Left wall of a bench robot's base, 650 long and 110 high; it also carries one column of the bridge. Millimetres from outer face (in), mid-length (rear positive) and underside (up).

- Column on the outer face, centred at 275: M8 bolts at ±31 from there, 23 and 97 up; 6 mm dowels projecting 7, at 244/37 up and 306/83 up, spacing inexact. It pushes sideways with 84 N, 395 up.
- Two cross bars, undersides 37 up, at ±225: M5 at ±10, 4 mm dowel between, all 31 in.
- Floor sheet, 3 thick, flush below: M5, 28 in, at -275, ±90, 310. The screws at -275 and 310 also hold the robot's rubber feet, under the sheet.
- Deck, 1.9 thick, slid in from behind, 105.5 up.
- Rear panel: M5, 10 in, 43 and 77 up.
- Front cheek outside: M4 at -317.5, 36 and 84 up.
- Cable grommet, 40 x 24, at 296/60 up.
- 200 a year, plus 200 mirrored, which have no cable grommet.

Nearly every neighbour wants a feature that runs the full length, so this is a profile: 6063, 20 mm thick, with a ledge for the cross bars, a sill for the floor, a groove for the deck and screw ports for the rear panel. Turned end for end, the same section makes the mirrored wall, so one die covers both.

The column's bolts go into T-slots at 23 and 97 mm. Its push pulls on the upper pair with 84·372/74 = 422 N. Spread under 20 mm nuts on 2.2 mm lips, that is about 2.4 MPa in shear.

One column dowel gets a reamed hole. The other gets a slot 7.5 mm long that points at the hole: it sets the column upright but forgives the spacing. The ledge is 6 mm thick and the sill 7, enough to tap M5 straight through. A 42 x 26 mm opening clears the grommet. Hollows between, behind and below the slots save metal.

CAD program (CadQuery, mm):

```python
"""Left side."""

import math

import cadquery as cq


def pair(half, middle=0):
    return (middle - half, middle + half)


PITCH = {3: 0.5, 4: 0.7, 5: 0.8, 6: 1, 8: 1.25, 12: 1.75}
CORE = {3: 2.5, 4: 3.3, 5: 4.2, 6: 5, 8: 6.8}
THIN_PLATE = 3.04
SLIP = 0.02
BEARER_Y = 275
SIDE_L = 650
BASE_H = 110
SIDE_T = 20
SLOT_H = (23, 97)
SLOT_MOUTH, SLOT_LIP, SLOT_W, SLOT_DEPTH = 8.2, 2.2, 16.5, 9  # T-slot 8
SIDE_PORT_H, CHEEK_SCREW_H = (43, 77), (36, 84)
LEDGE_W, LEDGE_T, LEDGE_H = 22, 6, 37  # carries the cross members
SILL_W, SILL_T = 16, 7  # takes the floor's screws
DECK_H = 105.5
DECK_GROOVE = 2.7
DECK_GRIP = 5
CROSS_Y = 225
CROSS_X = SIDE_T + LEDGE_W / 2
FLOOR_SCREW_X, FOOT_Y, FLOOR_SCREW_Y = SIDE_T + SILL_W / 2, (-BEARER_Y, 310), 90  # the rear feet stand far back, under the bridge's weight
CHEEK_LAP = 15
CHEEK_SCREW_Y = -SIDE_L / 2 + CHEEK_LAP / 2
HARNESS_Y, HARNESS_H, HARNESS_SLOT = 296, 60, (42, 26)  # way into the left column
COLUMN_Y = 275
COLUMN_BOLT_Y = 31
COLUMN_DOWEL_H = (37, 83)
BRIDGE_DOWEL_SUNK = 7
DOWEL_SLOT_L = 7.5  # in the base's sides, for each column's second dowel


def strip(xs, zs):
    """A bar over the whole length, between the given limits."""
    return (
        cq.Workplane("XZ")
        .center(sum(xs) / 2, sum(zs) / 2)
        .rect(xs[1] - xs[0], zs[1] - zs[0])
        .extrude(SIDE_L / 2, both=True)
    )


# Across x and z, from the outer face
side = (
    strip((0, SIDE_T), (0, BASE_H))
    .edges("|Y and <X").fillet(1)
    .union(strip((SIDE_T, SIDE_T + LEDGE_W), (LEDGE_H - LEDGE_T, LEDGE_H)))
    .union(strip((SIDE_T, SIDE_T + SILL_W), (THIN_PLATE, THIN_PLATE + SILL_T)))
    .cut(strip((SIDE_T - DECK_GRIP, SIDE_T), (DECK_H, DECK_H + DECK_GROOVE)))
)
for h in SLOT_H:
    side = side.cut(strip((0, SLOT_LIP), pair(SLOT_MOUTH / 2, h)))
    side = side.cut(strip((SLOT_LIP, SLOT_DEPTH), pair(SLOT_W / 2, h)))
for depths, heights in (((3, 17), (48, 72)), ((12, 17), (14, 32)), ((12, 17), (87, 103)), ((3, 17), (3, 11))):  # hollows
    side = side.cut(strip(depths, heights).edges("|Y").fillet(1.5))

ledge_top = cq.Workplane("XY", origin=(0, 0, LEDGE_H))
sill_top = cq.Workplane("XY", origin=(0, 0, THIN_PLATE + SILL_T))
outer_face = cq.Workplane("ZY")  # points are (z, y)
rear_end = cq.Workplane("ZX", origin=(0, SIDE_L / 2, 0))  # points are (z, x)

# Ports along the side, threaded at the rear
ports = [(h, SIDE_T / 2) for h in SIDE_PORT_H]
side = side.copyWorkplane(rear_end).pushPoints(ports).hole(CORE[5])
side = side.copyWorkplane(rear_end).pushPoints(ports).hole(5, 12)

# Cross members' screws and dowels, and the floor's screws
side = (
    side.copyWorkplane(ledge_top)
    .pushPoints([(CROSS_X, y + c) for y in pair(10) for c in pair(CROSS_Y)])
    .hole(5, LEDGE_T)
)
side = (
    side.copyWorkplane(sill_top)
    .pushPoints([(FLOOR_SCREW_X, y) for y in FOOT_Y + pair(FLOOR_SCREW_Y)])
    .hole(5, SILL_T)
)
side = (
    side.copyWorkplane(ledge_top)
    .pushPoints([(CROSS_X, y) for y in pair(CROSS_Y)])
    .cskHole(4 + SLIP, 4 + SLIP + 2 * 0.3, 90, LEDGE_T)
)

# the hole places the column; the slot, which points at the hole, sets it upright
hole, slot = zip(COLUMN_DOWEL_H, pair(COLUMN_BOLT_Y, COLUMN_Y))
dowel_d, dowel_depth = 6 + SLIP, BRIDGE_DOWEL_SUNK + 1
side = (
    side.copyWorkplane(outer_face)
    .pushPoints([hole])
    .cskHole(dowel_d, dowel_d + 2 * 0.3, 90, dowel_depth)
)
drill_point = cq.Solid.makeCone(
    dowel_d / 2, 0, 0.3 * dowel_d, cq.Vector(dowel_depth, hole[1], hole[0]), cq.Vector(1, 0, 0)
)
side = side.cut(cq.Workplane(obj=drill_point))
slot_angle = math.degrees(math.atan2(slot[1] - hole[1], slot[0] - hole[0]))
side = (
    side.copyWorkplane(outer_face)
    .pushPoints([slot])
    .slot2D(DOWEL_SLOT_L, dowel_d, slot_angle)
    .cutBlind(-dowel_depth)
)

# Blind threads, with the core drilled three pitches deeper
cheek_screws = [(h, CHEEK_SCREW_Y) for h in CHEEK_SCREW_H]
side = side.copyWorkplane(outer_face).pushPoints(cheek_screws).hole(4, 9)
side = side.copyWorkplane(outer_face).pushPoints(cheek_screws).hole(CORE[4], 9 + 3 * PITCH[4])

# Harness window
side = side.cut(
    cq.Workplane("YZ")
    .center(HARNESS_Y, HARNESS_H)
    .rect(*HARNESS_SLOT)
    .extrude(SIDE_T)
    .edges("|X").fillet(11)
)

result = side
```
